Three identical push buttons sit under the thumb on a phone gimbal's handle, so 180,000 are needed a year. Heights are from the circuit board: each button works a switch whose 3.5 mm plunger tops out at 5.0 mm and travels 0.7 mm, and passes through a hole 6.85 mm across in a shell whose inner face is at 6.9 mm and outer face at about 10.2 mm. Behind the shell there is room 8.8 mm across, and the button must not fall out, rattle sideways or sink below the surface when pressed, even with 20 N.

The button is trapped between shell and switch, so it needs no fastening of its own. A flange 8 mm across and 1 mm thick lies behind the shell's inner face and keeps it in. The 6.6 mm body has about 0.15 mm of play a side in the hole.

Its top is at 11.5 mm, 1.3 mm proud of the shell. After the 0.7 mm stroke it still stands 0.6 mm proud, where the thumb can find it.

A solid plug would sink as it cooled. I core it to a skin of 1.3 mm on top and about 1.1 mm round the side, with two crossed ribs in the middle that reach the plunger at 5.0 mm. A round pin 2 mm across at its tip would be 2.2 mm thick at its root, 1.7 times the skin, and could pull a small sink into the middle of the visible top. The ribs are 2 mm across, 0.8 mm thick at the root and 0.7 mm at the tip; even where they cross, 1.1 mm from corner to corner, they are thinner than the skin. Their tip has 2.3 mm², so 20 N gives 8.7 MPa, far below the 40 MPa or so at which ABS yields. ABS moulds with a good visible face, and parting the tool on top of the flange hides both the line and the gate.

CAD program (CadQuery, mm):

```python
"""Key."""

import cadquery as cq

SKIN = 1.3
MAIN_Y = 7.6
MAIN_T = 1
KEY_D = 6.6
KEY_SEAT = 15.5
KEY_TOP = 20.1
TACT_H = 5

seat, top, r = KEY_SEAT - MAIN_Y - MAIN_T, KEY_TOP - MAIN_Y - MAIN_T, KEY_D / 2

# z from the board
key = (
    cq.Workplane("XZ")
    .polyline([(0, top - SKIN), (r - 1.2, top - SKIN), (r - 1.1, seat - 1), (r + 0.7, seat - 1), (r + 0.7, seat),
               (r, seat), (r - 0.08, top), (0, top)])
    .close()
    .revolve(360, (0, 0), (0, 1))
    .edges(">Z")
    .fillet(0.7)
)

# crossed ribs reach the plunger; they are thinner than the skin, so that the top doesn't sink
rib = (
    cq.Workplane("XY", origin=(0, 0, TACT_H))
    .rect(2 * 1, 2 * 0.35)
    .workplane(offset=top - SKIN + 0.1 - TACT_H)
    .rect(2 * 1.05, 2 * 0.4)
    .loft(ruled=True)
)
for turn in (0, 90):
    key = key.union(rib.rotate((0, 0, 0), (0, 0, 1), turn))

result = key
```
